A rail car's switchgear needs an IP54 housing on the side of its girder, in metal dust at up to 40 °C; 60 a year. From the middle of its back (right, up, out), four M8 pads are at ±160, ±128 mm, and the deck's edge overhead is 205 mm out. The door with its knobs needs 38 mm beyond the housing's rim, which is a separate 3 mm frame. The equipment covers 380 × 270 mm and stands 154 mm out. Two M25 and six M20 cable glands enter from above, one M20 on the right and one, for a hand control, on the left. The left side also takes a filter fan and an outlet filter, each 92 × 92 mm, and a 22 mm key switch. The right side takes two 8 mm rubber plugs.

The deck's edge leaves 205 mm, and the door's fittings take 38, so the box with its rim can be 167 mm deep at most. The equipment needs 154. I make the tray 157 mm deep, which gives 160 with the rim. It is 450 × 320 mm, which leaves wiring space round the equipment.

Sixty boxes a year do not pay for press tools. One blank of 1.5 mm DC01 is laser-cut with every opening and folded into a five-sided tray. The corners are then welded, so that dust cannot enter.

The floor has no openings. The roof is pierced only by sealed glands, in two rows so that their nuts clear each other. Cooling air enters low on the left, 98 mm below centre, and leaves 98 mm above it, so warm air goes the way it wants to. The key switch's hole has a notch that stops the switch from turning.

The part in FreeCAD (millimetres):

```python
"""Control box."""

import math

import FreeCAD as App
import Part
from FreeCAD import Vector

BOX_W = 450
BOX_H = 320
BOX_D = 160
SHEET, SHEET_R, CORNER_GAP = 1.5, 1.5, 0.2
RIM_T = 3
MAIN_SWITCH_KEY = (3.2, 13)
PLUGS_AT, PLUG_HOLE = ((-108, 121), (0, 37)), 8  # y and z, on the right side
PANEL_HOLE = 22.3
BACK_OFF_AT = (22, 90)
BOX_BOLTS = [(x * 160, y * 128) for x in (-1, 1) for y in (-1, 1)]
GLAND_Z = 50
POWER_GLANDS, CONTROL_GLANDS = (-5, 33), (68, 172, 204)  # motor, supply; brake, transformer, field wiring
THERMAL_GLAND, RESISTOR_GLAND, FINAL_LIMIT_GLAND = (116, 100), (-120, 100), (82, 100)  # x and z, in a front row
PENDANT_GLAND = (-22, 90)
RIGHT_GLAND_Y = -75
POWER_GLAND, CONTROL_GLAND = (25, 15, 30), (20, 10, 25)  # thread, cable, across flats
VENT, VENT_Y, VENT_Z = 92, 98, 68  # cut-outs in the left side: filter fan below, outlet filter above
CLEAR = {5: 5.5, 8: 9, 10: 11, 12: 13.5, 16: 17.5, 20: 22, 24: 26}
BOTH = (-1, 1)


def fold(x, z, inside, thickness, quarter):
    """Section of a right-angle bend about (x, z), in the quarter that these two signs give."""
    i, k = quarter

    def point(radius, angle):
        a = math.radians(angle)
        return Vector(x + i * radius * math.cos(a), 0, z + k * radius * math.sin(a))

    outside = inside + thickness
    edges = [
        Part.Arc(point(outside, 0), point(outside, 45), point(outside, 90)).toShape(),
        Part.LineSegment(point(outside, 90), point(inside, 90)).toShape(),
        Part.Arc(point(inside, 90), point(inside, 45), point(inside, 0)).toShape(),
        Part.LineSegment(point(inside, 0), point(outside, 0)).toShape(),
    ]
    return Part.Face(Part.Wire(edges))


BEND = SHEET_R + SHEET


def tray_walls(width, height):
    """For each wall: its turn, and the half sizes across it, along its root and along itself."""
    return [(90 * k, a / 2, b / 2 - BEND, b / 2 - SHEET - CORNER_GAP) for k, (a, b) in enumerate([(width, height), (height, width)] * 2)]


def tray(width, height, depth):
    """Folded from one blank; its corners are welded shut and dressed, but drawn open"""
    base = Part.makeBox(width - 2 * BEND, height - 2 * BEND, SHEET, Vector(BEND - width / 2, BEND - height / 2, 0))
    sides = []
    for turn, across, root, wall in tray_walls(width, height):
        section = fold(across - BEND, BEND, SHEET_R, SHEET, (1, -1))
        bend = section.translated(Vector(0, -root, 0)).extrude(Vector(0, 2 * root, 0))
        side = Part.makeBox(SHEET, 2 * wall, depth - BEND, Vector(across - SHEET, -wall, BEND))
        sides += [s.rotated(Vector(0, 0, 0), Vector(0, 0, 1), turn) for s in (bend, side)]
    return base.multiFuse(sides).removeSplitter()


def on_top(x, y, z):
    return App.Placement(Vector(x, y, z), App.Rotation(Vector(1, 0, 0), -90))


def on_side(k, y, z):
    return App.Placement(Vector(k * BOX_W / 2, y, z), App.Rotation(Vector(0, 1, 0), k * 90))


BOX_POWER_GLANDS = [on_top(x, BOX_H / 2, GLAND_Z) for x in POWER_GLANDS]
BOX_CONTROL_GLANDS = [
    *[on_top(x, BOX_H / 2, GLAND_Z) for x in CONTROL_GLANDS], on_side(1, RIGHT_GLAND_Y, GLAND_Z), *[on_top(x, BOX_H / 2, z) for x, z in (THERMAL_GLAND, RESISTOR_GLAND, FINAL_LIMIT_GLAND)],
]
GLAND_PLAY = 0.2
PENDANT_ENTRY, BACK_OFF = on_side(-1, *PENDANT_GLAND), on_side(-1, *BACK_OFF_AT)
VENTS = [on_side(-1, k * VENT_Y, VENT_Z) for k in BOTH]
PLUGS = [on_side(1, y, z) for y, z in PLUGS_AT]


def keyed_hole():
    """For a 22 mm fitting whose key points to +y."""
    r = PANEL_HOLE / 2
    x, top = MAIN_SWITCH_KEY[0] / 2, MAIN_SWITCH_KEY[1]
    y = math.sqrt(r**2 - x**2)
    arc = Part.Arc(Vector(-x, y, 0), Vector(0, -r, 0), Vector(x, y, 0)).toShape()
    key = Part.makePolygon([Vector(x, y, 0), Vector(x, top, 0), Vector(-x, top, 0), Vector(-x, y, 0)])
    return Part.Face(Part.Wire([arc, *key.Edges]))


cuts = [Part.makeCylinder(CLEAR[8] / 2, SHEET, Vector(x, y, 0)) for x, y in BOX_BOLTS]
for places, d in ((BOX_POWER_GLANDS, POWER_GLAND[0] + GLAND_PLAY), ([*BOX_CONTROL_GLANDS, PENDANT_ENTRY], CONTROL_GLAND[0] + GLAND_PLAY), (PLUGS, PLUG_HOLE)):
    hole = Part.makeCylinder(d / 2, SHEET, Vector(0, 0, -SHEET))
    cuts += [hole.transformed(place.toMatrix()) for place in places]
vent = Part.makeBox(VENT, VENT, SHEET, Vector(-VENT / 2, -VENT / 2, -SHEET))
cuts += [vent.transformed(place.toMatrix()) for place in VENTS]
cuts.append(keyed_hole().extrude(Vector(0, 0, -SHEET)).transformed(BACK_OFF.toMatrix()))

box = tray(BOX_W, BOX_H, BOX_D - RIM_T).cut(cuts)

result = box
Part.show(result)
```
